- Job: covers the front of a palm boss under a robotic finger, and is the face against which the finger's pivot hub rests as it swings.
- Datum: the finger's pivot axis, on the palm's front face.
- Palm: round boss 20.6 mm across, centred 4.2 mm below the pivot. Screw holes of 1.25 mm, 4.5 deep, lie 4.5 mm to each side and 1.8 mm above the pivot, for countersunk 1.6 × 6 thread-forming screws.
- A fixed 3 mm pin passes through on the pivot axis.
- Hub: plastic, 15 mm across, its face 3.2 mm in front of the palm. It sweeps over the screws, 15° each way, and needs about 0.2 mm of play.
- A motor's bore, 15.4 mm across, opens in the palm's front face. Its centre is 14.1 mm from the pivot, below it and up to 13° to one side. The cap covers the upper part of this bore; the rest opens into the hollow under the palm cover.
- A palm cover surrounds the boss at radius 10.6.
- Axial push: about 2 N. Indoors.
- Needed: 80 a year.

With 2 N of push and slow swings, plain PETG is enough for the rubbing face. A flat disc prints without support.

- It is 20.6 mm across, like the boss, which leaves 0.3 mm to the surrounding cover.
- It is 3.0 mm thick. The hub's face is 3.2 mm out, so 0.2 mm of play remains.
- The two screws are sunk 0.5 mm below the face, because the hub passes over them. They still have 3.5 mm of thread in the palm.
- The pin's hole is 3.4 mm. The cap so does not locate the pin, which is left to the palm.
- The rim of the front face has a 0.3 mm chamfer. There is also a 2 mm hole near one side, meant as a vent. It lies beside the motor's bore, on the boss's solid face, so it vents nothing and can be left out; the bore is open to the palm's hollow anyway.

CAD program (CadQuery, mm):

```python
"""Spread cap. It covers the upper part of the motor's bore and is the thrust face of the pivot hub.

The origin is on the boss's axis, 4.2 below the pivot axis and 7.7 behind the palm's front face; z points up, and -y out of the palm.
"""

import cadquery as cq

LEAD = 0.3  # chamfer of the pin's hole, at the back, and of the front rim
SCREW_CLEAR = 1.8
SCREW_HEAD = 3
M3_CLEAR = 3.4
CAP_Y = -10.7
FRAME_FRONT = -7.7
KNUCKLE_R, KNUCKLE_DROP = 10.3, 4.2  # a round boss and its cap, centred under each spread pivot
CAP_SCREWS, CAP_SINK, CAP_VENT = [(-4.5, 6), (4.5, 6)], 0.5, (7.6, -0.3)

thick = FRAME_FRONT - CAP_Y
back = cq.Workplane("ZX", origin=(0, FRAME_FRONT, 0))
front = cq.Workplane("XZ", origin=(0, CAP_Y, 0))

cap = (
    cq.Workplane("XZ", origin=(0, FRAME_FRONT, 0))
    .circle(KNUCKLE_R)
    .extrude(thick)
    .faces("<Y")
    .chamfer(LEAD)
)
cap = (
    cap.copyWorkplane(back)
    .pushPoints([(KNUCKLE_DROP, 0)])
    .cskHole(M3_CLEAR, M3_CLEAR + 2 * LEAD, 90)
)
cap = cap.copyWorkplane(front).pushPoints([CAP_VENT]).hole(2)

# for countersunk 1.6 screws whose tops lie CAP_SINK below the front
rim = SCREW_HEAD / 2 + 0.1
sink = CAP_SINK + 0.05
cap = cap.copyWorkplane(front).pushPoints(CAP_SCREWS).hole(2 * rim, sink)
cap = (
    cap.copyWorkplane(front.workplane(offset=-sink))
    .pushPoints(CAP_SCREWS)
    .cskHole(SCREW_CLEAR, 2 * rim, 90)
)

result = cap
```
